One double gear is to serve eight places in a toy robot, 800,000 a year in all, turning freely on fixed 2 mm steel pins. In each foot three of them stand in a row, 10 mm apart and each set 3.3 mm further along its pin, and every mesh reduces 3:1. A 10-tooth motor pinion of module 0.5, shifted outward by 0.3 module, drives the first at up to 13,000 rpm. The last drives a 30-tooth gear with a 3.2 mm face, which can stall at 0.14 N m. In each shoulder a single-start worm of module 0.5, its axis 10 mm from the pin, turns the large teeth by 1/30 turn per revolution, and the small teeth drive a 40-tooth gear at 12.5 mm. The room along the shoulder's pin is 7.35 mm. Grease is applied once, at assembly.

Module 0.5 comes with the worm and the pinion, and 3:1 at 10 mm centres then gives 30 and 10 teeth. Ten teeth of standard form would be heavily undercut, so they are shifted outward by 0.3 module and the large ones inward by as much. The centre distance stays at 10 mm.

The large teeth are 3 mm wide. The small ones run on to an overall length of 6.8 mm, which leaves 3.8 mm for a mate with a 3.2 mm face and fits the shoulder's room.

A stall puts 0.14 N m / 7.5 mm = 19 N on a small tooth. With a form factor of about 0.3 that is 19 / (3.2 × 0.5 × 0.3) = 40 MPa, bearable for acetal in short spells if the roots are rounded. At sharp ones acetal would crack under repeated stalls, so the small teeth have a radius of 0.1 mm at their roots; the mates' tips stay 0.125 mm clear of the root circle, so it fits. Acetal also runs well on steel, so the 2.16 mm bore needs no bush. About 0.9 mm remains between it and the tooth roots. Both gears are moulded in one piece.

The part in build123d (millimetres):

```python
"""Cluster gear."""

import math
from build123d import *

MODULE = 0.5
SHIFT = 0.3
BACKLASH = 0.14
PINION = 10
WHEEL = 30
GEAR_FACE = 3
CLUSTER_LENGTH = 6.8
ROOT_RADIUS = 0.1  # at the roots of the small teeth, where a stall would crack sharp corners
PIN_D = 2


def polar(r, degrees):
    return Vector(r * math.cos(math.radians(degrees)), r * math.sin(math.radians(degrees)), 0)


def teeth(module, count, shift, kept=None):
    """An involute gear of 20 degrees with a tooth on +X; kept: only so many teeth, counted from there."""
    pitch, pressure = module * count / 2, math.radians(20)
    base, root, tip = pitch * math.cos(pressure), pitch - module * (1.25 - shift), pitch + module * (1 + shift) - 0.1 * module * (shift > 0)
    involute = lambda a: math.tan(a) - a
    thick = (math.pi / 2 + 2 * shift * math.tan(pressure) - BACKLASH / 2) / count + involute(pressure)
    start = max(base, root)
    flank = [(r, math.degrees(thick - involute(math.acos(min(base / r, 1))))) for r in (start + (tip - start) * k / 2 for k in range(3))]
    edges, foot = [], flank[0][1]
    for k in range(kept or count):
        at = 360 * k / count
        up, down = [polar(r, at - a) for r, a in flank], [polar(r, at + a) for r, a in reversed(flank)]
        last = 360 * (k + 1) / count if k + 1 < (kept or count) else 360
        edges += [Edge.make_three_point_arc(*up), Edge.make_line(up[-1], down[0]), Edge.make_three_point_arc(*down)]
        edges.append(Edge.make_three_point_arc(polar(root, at + foot), polar(root, (at + last) / 2), polar(root, last - foot)))
        if start > root:
            edges += [Edge.make_line(polar(root, at - foot), up[0]), Edge.make_line(down[-1], polar(root, at + foot))]
    return Face(Wire(edges))


with BuildPart() as gear:
    extrude(teeth(MODULE, WHEEL, -SHIFT), amount=GEAR_FACE, dir=(0, 0, 1))
    extrude(teeth(MODULE, PINION, SHIFT), amount=CLUSTER_LENGTH, dir=(0, 0, 1))
    corners = gear.edges().filter_by(Axis.Z).filter_by(lambda edge: math.hypot((edge @ 0.5).X, (edge @ 0.5).Y) < MODULE * (PINION - 1) / 2)
    fillet(corners, ROOT_RADIUS)
    Hole(PIN_D / 2 + 0.08)

result = gear.part
```
